At one back corner of a portable measuring frame, a levelling foot has to carry a sheet-metal shelf. This part stands between them. Datum: the foot stud's axis, at the part's underside; x along the frame, y toward the rail.

- Foot stud: M10 x 1 from below, reaching 10 to 20 mm in as the foot is set.
- End plate: its inner face at x -21, with an M5 screw through it at y 0, z 21.5.
- Shelf: level underside at z 39; web face at y 15, with an M4 screw through it at x -6, z 29. The bend between them has an inside radius of 1.2 mm.
- The lock disc under the part is 40 mm across.

Loads: up to 220 N up through the stud, and up to 200 N along x when the slide hits its stop. The whole rig is carried by hand, so grams count. It stands in drizzle. Five a year.

Three screws from three directions and a load-bearing top call for a solid block. In 6061 aluminium, 30 x 30 x 39 mm with its holes weighs about 90 g; steel would weigh nearly three times as much. It is milled from bar and anodised.

The stud's hole is off centre, 21 mm from the end plate. That leaves room beside it for the M5 thread, whose drilled hole ends about 3 mm short of the stud's. The M10 x 1 thread runs 22 mm deep, so the stud still has 2 mm to spare at its lowest setting. The M4 hole lies above the end of the stud's hole, so the two don't meet.

A sharp top edge would stand 0.5 mm into the shelf's bend. A chamfer of 0.8 mm all round cuts that to less than 0.1 mm. Its edges still stand 0.07 mm into the bend, so the block can't lie flat on shelf and web at once. The chamfer must grow to 1.5 mm, which is wider than the bend's radius and clears it.

The part in OpenSCAD (millimetres):

```openscad
// Near block.

$fn = 96;

PITCH = [[3, 0.5], [4, 0.7], [5, 0.8], [6, 1], [8, 1.25], [10, 1]];  // M10 is the fine thread
POINT = 140;  // angle of the drills' points
LEVELLING = 5;  // each way
PAD_T = 2;
DISC_T = 9;
LOCK_T = 7;
STUD_D = 10;
LOCK_Z = PAD_T + DISC_T + LEVELLING;
FRAME_Z = LOCK_Z + LOCK_T;  // the block's underside, on the lock disc; this and the screws' heights are from the floor
FIELD_FOOT_X = 21;
BLOCK_W = 30;
BLOCK_H = 39;
BLOCK_CHAMFER = 0.8;
BLOCK_SCREW_Z = 44.5;
WEB_SCREW_Z = 52;
BLOCK_STUD_HOLE = [22, 24.5];  // thread, drill
BLOCK_SIDE_HOLE = [10.2, 12];  // thread, drill
DOWN = [180, 0, 0];
TO_NEAR = [0, -90, 0];
TO_RAIL = [-90, 0, 0];

eps = 0.01;

// A blind tapped hole that runs down from z = 0 and ends in the drill's point.
module tapped_hole(d, depths) {
    thread = depths[0];
    drilled = depths[1];
    core = (d - lookup(d, PITCH)) / 2;
    rotate_extrude()
        polygon([
            [0, eps], [d / 2, eps], [d / 2, -thread], [core, -thread], [core, -drilled],
            [0, -drilled - core / tan(POINT / 2)]
        ]);
}

// A square block that stands on z = 0, with its top edges chamfered.
module chamfered_block(w, h, c) {
    hull() {
        translate([-w / 2, -w / 2, 0])
            cube([w, w, h - c]);
        translate([-w / 2 + c, -w / 2 + c, 0])
            cube([w - 2 * c, w - 2 * c, h]);
    }
}

middle = BLOCK_W / 2 - FIELD_FOOT_X;  // the origin is on the stud's axis

difference() {
    translate([middle, 0, 0])
        chamfered_block(BLOCK_W, BLOCK_H, BLOCK_CHAMFER);  // too small: its edges stand 0.07 into the shelf's bend; 1.5 would clear it
    rotate(DOWN)
        tapped_hole(STUD_D, BLOCK_STUD_HOLE);
    translate([-FIELD_FOOT_X, 0, BLOCK_SCREW_Z - FRAME_Z])
        rotate(TO_NEAR)
            tapped_hole(5, BLOCK_SIDE_HOLE);
    translate([middle, BLOCK_W / 2, WEB_SCREW_Z - FRAME_Z])
        rotate(TO_RAIL)
            tapped_hole(4, BLOCK_SIDE_HOLE);
}
```
